A racing quadcopter has a guard over the front of its battery, made of two upright sides 35 mm apart. Design one side that serves for both. Datum: y along the craft, nose negative; z up from the top deck's upper face.

- Top deck: 1.5 mm thick, with 1.7 mm wide slots, one 11.97 mm long centred at y = -89 and one 10.97 mm long centred at y = -63.5.
- Cross spacers, 5 mm round with M3 screws (heads 5.7 mm), at (-104.5, 16.5), (-68.5, 26.5) and (-89, -4.35). The last lies under the deck.
- An 80 g camera rides on the second spacer.
- The battery lies between the sides, from y = -79 rearward, up to z = 22.
- An 8 mm washer sits on the deck in line with the plate, centred at y = -114.5.
- Frontal knocks are routine. The guard must not lift off.
- 2,000 a year.

With all its joints in one plane, the cheek can be a flat plate: 1.5 mm G10 glass-epoxy laminate, routed, and used on either side.

A 12 mm wide lug passes right through the deck and drops 9 mm below its upper face. The lowest screw goes through it with its centre 2.85 mm under the deck. That equals the head's radius, so the head just fits under the deck. If the guard lifts, the 5 mm spacer meets the deck after 0.35 mm at most. A shallow 11 mm tab behind it presses into the second slot, and the long lower edge rests on the deck.

The outline rises to about 35 mm, over both upper spacers and the battery's front end. Its front foot stops at y = -106.5, which leaves 4 mm to the washer, while the brow above bulges forward, ahead of the front spacer.

Windows lighten the plate between the screw holes. All inside corners suit a cutter of 0.8 mm radius.

The model, in CadQuery:

```python
"""Guard cheek, drawn flat: x here is the craft's y, y is the height above the top deck's upper face, z is the plate's thickness."""

import cadquery as cq

SHEET = 1.5
TAB_LEAD_IN = 0.5
CUT_R = 0.8  # least inside radius of a routed plate
M3_CLEAR = 3.2
BUTTON_D = 5.7
CHEEK_FRONT, CHEEK_REAR = -106.5, -46.5
CHEEK_BROW = [(CHEEK_FRONT, 6), (-111, 19), (-104, 31)]  # three-point arcs
CHEEK_CROWN = [CHEEK_BROW[-1], (-95.5, 35), (-86, 34)]
CHEEK_BACK = [CHEEK_CROWN[-1], (-62, 28), (CHEEK_REAR, 6)]
CHEEK_NOTCH_R = 2
CHEEK_WINDOWS = [  # y, height, radius
    [(-99, 10.5, 1), (-87.5, 6.5, 1), (-77.5, 10.3, 0.8), (-96.5, 24, 1), (-100, 18, 5)],
    [(-93.5, 26, 0.8), (-75, 11.5, 1), (-65.5, 15.8, 0.8), (-77, 24, 8), (-88, 28, 3)],
    [(-72, 10.3, 0.8), (-63.5, 5.5, 1), (-57, 5.5, 1), (-52.5, 9, 1), (-57, 16, 1.5)],
    [(-87.5, 2.8, 0.8), (-63.5, 2.8, 0.8), (-75, 8.8, 1)]]
CHEEK_SLOT, CHEEK_SLOT_W = [(-104.3, 21.5), (-102.7, 25.8), (-99.5, 29)], 2.4
CHEEK_TAB = (-69, -58)
CHEEK_LUG, CHEEK_LUG_DROP = (-95, -83), 9
GUARD_HOLES = [(-104.5, 16.5), (-68.5, 26.5), (sum(CHEEK_LUG) / 2, -SHEET - BUTTON_D / 2)]  # the third locks the guard under the deck


def upright(x, y):
    """Selects the plate's upright edge at (x, y)."""
    return cq.selectors.NearestToPointSelector((x, y, SHEET / 2))


def rounded(corners):
    """A polygonal plate from (x, y, corner radius)."""
    plate = cq.Workplane("XY").polyline([c[:2] for c in corners]).close().extrude(SHEET)
    for x, y, radius in corners:
        if radius:
            plate = plate.edges("|Z").edges(upright(x, y)).fillet(radius)
    return plate


def tongue(span, drop, radius):
    """A plate hanging from the cheek's lower edge, its free corners rounded."""
    return rounded([(span[0], 0, 0), (span[0], -drop, radius), (span[1], -drop, radius), (span[1], 0, 0)])


def reliefs(tab, level):
    """Where the cutter clears the two roots of a tab."""
    return [(tab[0] - CUT_R, level), (tab[1] + CUT_R, level)]


def arc_slot(arc, width):
    """A round-ended slot along a three-point arc."""
    points = [cq.Vector(*p) for p in arc]
    centre = cq.Edge.makeThreePointArc(*points).arcCenter()
    outer = [p + (p - centre).normalized() * (width / 2) for p in points]
    inner = [p - (p - centre).normalized() * (width / 2) for p in points]
    return (
        cq.Workplane("XY")
        .moveTo(outer[0].x, outer[0].y)
        .threePointArc(outer[1], outer[2])
        .tangentArcPoint(inner[2], relative=False)
        .threePointArc(inner[1], inner[0])
        .tangentArcPoint(outer[0], relative=False)
        .close()
        .extrude(SHEET)
    )


cheek = (
    cq.Workplane("XY")
    .moveTo(*CHEEK_BROW[0])
    .threePointArc(*CHEEK_BROW[1:])
    .threePointArc(*CHEEK_CROWN[1:])
    .threePointArc(*CHEEK_BACK[1:])
    .lineTo(CHEEK_REAR, 0)
    .lineTo(CHEEK_FRONT, 0)
    .close()
    .extrude(SHEET)
)
cheek = cheek.edges("|Z").edges(upright(*CHEEK_BROW[0]) + upright(*CHEEK_BACK[0])).fillet(CHEEK_NOTCH_R)

cheek = cheek.cut(
    cq.Workplane("XY")
    .pushPoints(reliefs(CHEEK_LUG, 0) + reliefs(CHEEK_TAB, 0))
    .circle(CUT_R)
    .extrude(SHEET)
)
cheek = cheek.union(tongue(CHEEK_LUG, CHEEK_LUG_DROP, 4))
cheek = cheek.union(tongue(CHEEK_TAB, SHEET, TAB_LEAD_IN))

for window in CHEEK_WINDOWS:
    cheek = cheek.cut(rounded(window))
cheek = cheek.cut(arc_slot(CHEEK_SLOT, CHEEK_SLOT_W))
cheek = cheek.cut(cq.Workplane("XY").pushPoints(GUARD_HOLES).circle(M3_CLEAR / 2).extrude(SHEET))

result = cheek
```
